This is the base that everything in a 192 kg driverless floor scrubber hangs from or stands on. Positions are in mm from the machine's centre, sideways and ahead (+) or behind (-).

- Two wheel brackets from below: M8 screws at ±148, at +24 and -104; 705 N each.
- Castor bracket from below: three M8 at 0 and ±34, +205. The castor's 474 N acts at +266.
- Uprights on top: M8 at ±231, +55 and -17.
- Two 80 mm brush motors pass through at ±117, +162, moving up and down.
- Their lift, 40 wide, passes between them from +182 back to +104.
- The squeegee's lift, 40 wide, passes at -128, from 35 to 113 left of the centre, and tilts forward as it lifts.
- Two 32 mm guide barrels pass at ±195, +125, each with three M5 on a 23 mm radius.
- A 38 mm suction hose passes at the rear, centred at -178, and swings sideways.
- Also fixed to it: battery strap, electronics tray, breaker, both lifts' towers, bumper hangers, cliff sensors, and the lugs and tabs of the covers and the skirt. Cables pass in two 26 mm grommets, at ±75, +280, and the brushes' 12 mm water hoses in two more, at ±185, +195.
- The covers leave an oval 538 wide, from +341 to -226.
- Damp; screws are driven from one side. 200 a year.

Nearly every neighbour bolts to one level, so a single flat plate does the job, laser cut from S235, drilled, tapped and powder coated against the damp. The laser only marks the small holes: the 4.2 mm pilot of an M5 thread is too narrow to cut cleanly in 12 mm plate.

It is 12 mm thick for its threads: an M8 hole holds 1.5 diameters of thread, so no nuts are needed where only one side can be reached. Bending doesn't decide it. Across the motor holes the castor gives 474 N × 104 mm on about 244 mm of remaining width, or 8 MPa.

The outline follows the covers' oval at about 525 by 550 mm. The motors get 92 mm holes, 6 mm clear all round, because they move. The brushes' lift passes through a 44 mm slot, and the squeegee's through one of 52 mm, which leaves it room to tilt. The hose has an 84 mm notch that is open at the rear edge, so it can swing and be laid in from behind. Guide holes are 32.4 mm, which locates the barrels.

The part in build123d (millimetres):

```python
"""Chassis. The nose points to -y, so what the brief counts as ahead (+) is negative here. The left flank is at +x, and z is the height above the floor."""

import functools
import math
from build123d import *

SIDES = (1, -1)  # left, right
WALL = 3  # of the covers, formed ABS
HULL_ROWS = [  # height, nose, half width, tail
    (100, 353, 268, 218),
    (290, 350, 274, 232),
    (480, 342, 273, 244),
    (670, 321, 263, 245),
    (860, 263, 241, 221),
    (1050, 178, 205, 163),
]
FRONT_FULLNESS, REAR_FULLNESS = 2.2, 1.8  # 2 is an ellipse
RECESS_DEPTHS = ((165, 8), (583, 22))  # height, depth
FLANK_SONARS_Y = (-115, -81)
FLANK_SONAR_Z = 277
PANEL_GAP = 0.7  # where one cover laps over another
CREASE_ROWS = [(120, -132, 7), (230, -92, 7), (340, -52, 7), (450, -5, 5), (560, 48, 2), (670, 90, 0), (780, 110, 0)]  # z, y, rise
FACET_WIDTH, FACET_RUN_OUT = 42, 75
PANEL_SCREWS = [(-45, 466), (44, 646), (82, 708), (62, 186)]  # y, z
SKIRT_Y = -18
SKIRT_SCREW_ANGLES = (22, 158)
SHELF_TOP = 520


def sin(angle):
    return math.sin(math.radians(angle))


def cos(angle):
    return math.cos(math.radians(angle))


def tan(angle):
    return math.tan(math.radians(angle))


def polar(r, angle, y=0):
    return (r * cos(angle), y + r * sin(angle))


def hull_row(z):
    """Nose, half width and tail at a height, on one smooth curve through the rows."""
    weights = [math.prod((z - b[0]) / (a[0] - b[0]) for b in HULL_ROWS if b is not a) for a in HULL_ROWS]
    return [sum(w * row[k] for w, row in zip(weights, HULL_ROWS)) for k in (1, 2, 3)]


def hull_point(angle, z, inset=0, dent=0):
    """The point of the hull in a direction from +x. dent sets the nose back."""
    nose, half, tail = hull_row(z)
    length, n = (nose - dent, FRONT_FULLNESS) if sin(angle) < 0 else (tail, REAR_FULLNESS)
    r = (abs(cos(angle) / (half - inset)) ** n + abs(sin(angle) / (length - inset)) ** n) ** (-1 / n)
    return Vector(*polar(r, angle), z)


def flank_point(y, z, inset=0):
    nose, half, tail = hull_row(z)
    length, n = (nose, FRONT_FULLNESS) if y < 0 else (tail, REAR_FULLNESS)
    return Vector((half - inset) * (1 - abs(y / (length - inset)) ** n) ** (1 / n), y, z)


def recess_depth(z):
    (z0, d0), (z1, d1) = RECESS_DEPTHS
    return d0 + (d1 - d0) * (z - z0) / (z1 - z0)


def hull_section(z, inset, first, last, dent=0):
    curve = Edge.make_spline([hull_point(first + (last - first) * k / 24, z, inset, dent) for k in range(25)])
    return Wire([curve, Edge.make_line(curve @ 1, curve @ 0)])


@functools.cache
def rear_hull(inset=0):
    return Solid.make_loft([hull_section(z, inset, -20, 200) for z in range(100, 1051, 95)])


def seat(body, towards, way):
    """The plane that touches a body where a line along `way` through `towards` comes out of it; its x is level."""
    point, normal = max(body.find_intersection_points(Axis(towards, way)), key=lambda hit: hit[0].dot(Vector(way)))
    return Plane(point, Vector(0, 0, 1).cross(normal), normal)


def mirrored(plane):
    o, n = plane.origin, plane.z_dir
    return Plane((-o.X, o.Y, o.Z), Vector(0, 0, 1).cross(Vector(-n.X, n.Y, n.Z)), (-n.X, n.Y, n.Z))


def both(planes):
    return [*planes, *map(mirrored, planes)]


@functools.cache
def flank_seats():
    """The seats of the left flank's sonar heads, then of its screws."""
    return [seat(panel_body(0), (0, y, z), (1, 0, 0)) for y, z in [*((y, FLANK_SONAR_Z) for y in FLANK_SONARS_Y), *PANEL_SCREWS]]


@functools.cache
def panel_body(inset=0):
    """The left flank: a front band, a facet that rises along the diagonal, and its run-out."""
    lift, sections = inset - WALL - PANEL_GAP, []
    between = [[(a + b) / 2 for a, b in zip(*pair)] for pair in zip(CREASE_ROWS, CREASE_ROWS[1:])]
    for z, crease, rise in sorted(map(tuple, CREASE_ROWS + between)):
        ridge = crease + FACET_WIDTH
        front = [flank_point(-200 + (crease + 200) * k / 8, z, lift) for k in range(9)]
        facet = [flank_point(crease + FACET_WIDTH * k / 3, z, lift - rise * k / 3) for k in range(4)]
        rear = [flank_point(y := ridge + (190 - ridge) * k / 10, z, lift - rise * max(1 - (y - ridge) / FACET_RUN_OUT, 0) ** 2) for k in range(11)]
        back = [rear[-1], Vector(40, 190, z), Vector(40, -200, z), front[0]]
        sections.append(Wire([*map(Edge.make_spline, (front, facet, rear)), *map(Edge.make_line, back, back[1:])]))
    return Solid.make_loft(sections)


def cover_body(inset=0):
    return rear_hull(inset - WALL - PANEL_GAP)


SOCKET_ANGLE, SOCKET_Z = 44, 250  # charger socket
DOCK_Z = 330
COVER_SCREWS = [(130, 186), (60, 735)]  # x, z
DRAIN_X = 35
DRAIN_Z = 460
VENTS = [(x, z) for x in range(-125, 1, 25) for z in (545, 570, 595)]  # for the blower motor's cooling air
REAR_SONARS = [(75, 262), (-75, 262)]  # x, z
BLOWER_AT = (0, 150)
HORN_TURN = 30
HORN_OFFSET = 45
HORN_Z = 82
HORN = Plane((*polar(HORN_OFFSET, HORN_TURN - 90), HORN_Z), z_dir=(*polar(1, HORN_TURN), 0))


@functools.cache
def cover_seats():
    body = cover_body()
    return dict(screws=both([seat(body, (x, 0, z), (0, 1, 0)) for x, z in COVER_SCREWS]),
                socket=[seat(body, (0, 0, SOCKET_Z), (*polar(1, SOCKET_ANGLE), 0))],
                dock=[seat(body, (0, 0, DOCK_Z), (0, 1, 0)).offset(1)],
                drain=[seat(body, (DRAIN_X, 0, DRAIN_Z), (0, 1, 0))],
                exhaust=[seat(body, HORN.origin + Vector(*BLOWER_AT, SHELF_TOP), HORN.z_dir)],
                sonars=[seat(body, (x, 0, z), (0, 1, 0)) for x, z in REAR_SONARS],
                vents=[seat(body, (x, 0, z), (0, 1, 0)) for x, z in VENTS])


CHASSIS_Z = 205
CHASSIS_T = 12
PLATE_INSET = 10
CHASSIS_TOP = CHASSIS_Z + CHASSIS_T
AXLE_Y = 40
BRACKET_BOLTS = [(148, dy) for dy in (-64, 64)]  # a driver passes the brake
NOSE_BOLTS = [(x, -205) for x in (-34, 0, 34)]
CLIFF_AT = (118, -272)
CLIFF_TURN = 25
CLIFF_BOLTS, REAR_CLIFFS = [(14, -8), (14, 8)], [(158, 134), (-158, 134)]  # the rear pair looks down 94 behind the wheels, for docking at a creep
HANGERS = [(232, -92), (-232, -92)]
UPRIGHT_Y = -19
UPRIGHT_BOLT_X = 231
UPRIGHT_BOLTS, SHELF_BOLTS = ([(s * UPRIGHT_BOLT_X, UPRIGHT_Y + k * dy) for s in SIDES for k in SIDES] for dy in (36, 45))  # the uprights' screws into the chassis, then those into the shelf above
STRAP_Y = 22
STRAP_BOLTS = [(s * 176, STRAP_Y) for s in SIDES]
TRAY_BOLTS = [(x, -253) for x in (-110, 110)]
BRUSH_X = 117
BRUSH_Y = -162
BRUSHES = [(s * BRUSH_X, BRUSH_Y) for s in SIDES]
POSTS = [(195, -125), (-195, -125)]
GUIDE_D = 32
GUIDE_BOLTS = [polar(23, a) for a in (0, 120, 240)]
DECK_JACK = (0, BRUSH_Y)
SQUEEGEE_JACK = (55, 128)
TOWER_BOLTS = [(30, 32), (30, 50)]
DECK_JACK_TURN = -90
BREAKER_AT, HOSE_AT, HOSE_NOTCH, CABLE_WAYS = (-80, 126), (0, 178), 84, [(75, -280), (-75, -280), (185, -195), (-185, -195)]
NOSE_LUG_BOLTS = [(-62, -312), (62, -312)]
SKIRT_LUG_ANGLES = (52, 128)
SKIRT_LUG_BOLTS = [(206, -12), (206, 12)]
SKIRT_STAY_BOLT_R = 228
PANEL_TAB_BOLT = 26
PANEL_TAB_LEAN = 3
PANEL_TAB_GAP = 0.55
SMALL_BOLTS = [(-30, 0), (30, 0)]


def about(centres, offsets):
    return [(x + dx, y + dy) for x, y in centres for dx, dy in offsets]


def spun(points, angle, y=0):
    return [(a * cos(angle) - b * sin(angle), y + a * sin(angle) + b * cos(angle)) for a, b in points]


def holes(*groups):
    """Cuts round holes from a sketch. Each group is places and a diameter; whole M sizes are tapped."""
    for places, d in groups:
        with Locations(*places):
            Circle(d / 2, mode=Mode.SUBTRACT)


def plate_outline(z):
    """The hull's plan, clear of the covers."""
    dent = recess_depth(z)
    return Face(Wire([Edge.make_spline([Vector(*tuple(hull_point(a, z, PLATE_INSET, dent))[:2]) for a in range(0, 360, 10)], periodic=True)]))


def tab_seats():
    """The low screws of the side panels and the rear cover."""
    return [*both(flank_seats()[5:]), *cover_seats()["screws"][::2]]


def tab_places():
    """Each panel tab's origin: on the chassis, where the line of its outer face meets it; x points outward."""
    places = []
    for plane in tab_seats():
        out = Vector(plane.z_dir.X, plane.z_dir.Y, 0).normalized()
        inside = plane.offset(-WALL - PANEL_TAB_GAP).origin
        places.append(Plane(inside + (out * tan(PANEL_TAB_LEAN) + Vector(0, 0, 1)) * (CHASSIS_TOP - inside.Z), out, (0, 0, 1)))
    return places


def tab_bolts():
    return [tuple(p.from_local_coords((-PANEL_TAB_BOLT, 0)))[:2] for p in tab_places()]


def skirt_bolts():
    return [p for a in SKIRT_LUG_ANGLES for p in spun(SKIRT_LUG_BOLTS, a, SKIRT_Y)]


def stay_bolts():
    return [polar(SKIRT_STAY_BOLT_R, a, SKIRT_Y) for a in SKIRT_SCREW_ANGLES]


def cliff_places():
    """Each cliff bracket's corner, under the chassis; x points along its beam."""
    return [Location((s * CLIFF_AT[0], CLIFF_AT[1], CHASSIS_Z), (0, 0, s * CLIFF_TURN - 90)) for s in SIDES]


def cliff_bolts():
    return [tuple((place * Pos(bolt)).position)[:2] for place in cliff_places() for bolt in CLIFF_BOLTS]


with BuildPart() as chassis:
    with BuildSketch(Plane.XY.offset(CHASSIS_Z)):
        add(plate_outline(CHASSIS_Z))
        with Locations((DECK_JACK[0], DECK_JACK[1] + 19)):
            SlotCenterToCenter(38, 44, rotation=DECK_JACK_TURN, mode=Mode.SUBTRACT)
        with Locations((SQUEEGEE_JACK[0] + 19, SQUEEGEE_JACK[1] - 6)):  # this one tilts forward as it lifts
            SlotCenterToCenter(38, 52, mode=Mode.SUBTRACT)
        with Locations((HOSE_AT[0], HOSE_AT[1] + 25)):
            SlotCenterToCenter(50, HOSE_NOTCH, rotation=90, mode=Mode.SUBTRACT)
        holes((BRUSHES, 92), (POSTS, GUIDE_D + 0.4), (REAR_CLIFFS, 12.3), (CABLE_WAYS, 26), ([BREAKER_AT], 26), (HANGERS, 9), (NOSE_LUG_BOLTS + stay_bolts(), 5.5),
              ([(s * x, AXLE_Y + dy) for s in SIDES for x, dy in BRACKET_BOLTS] + NOSE_BOLTS + UPRIGHT_BOLTS, 8),
              (about([DECK_JACK], spun(TOWER_BOLTS, DECK_JACK_TURN)) + about([SQUEEGEE_JACK], TOWER_BOLTS) + TRAY_BOLTS + STRAP_BOLTS, 6),
              (about(POSTS, GUIDE_BOLTS) + tab_bolts() + skirt_bolts() + cliff_bolts() + about([BREAKER_AT], SMALL_BOLTS), 5))
    extrude(amount=CHASSIS_T)

result = chassis.part
```
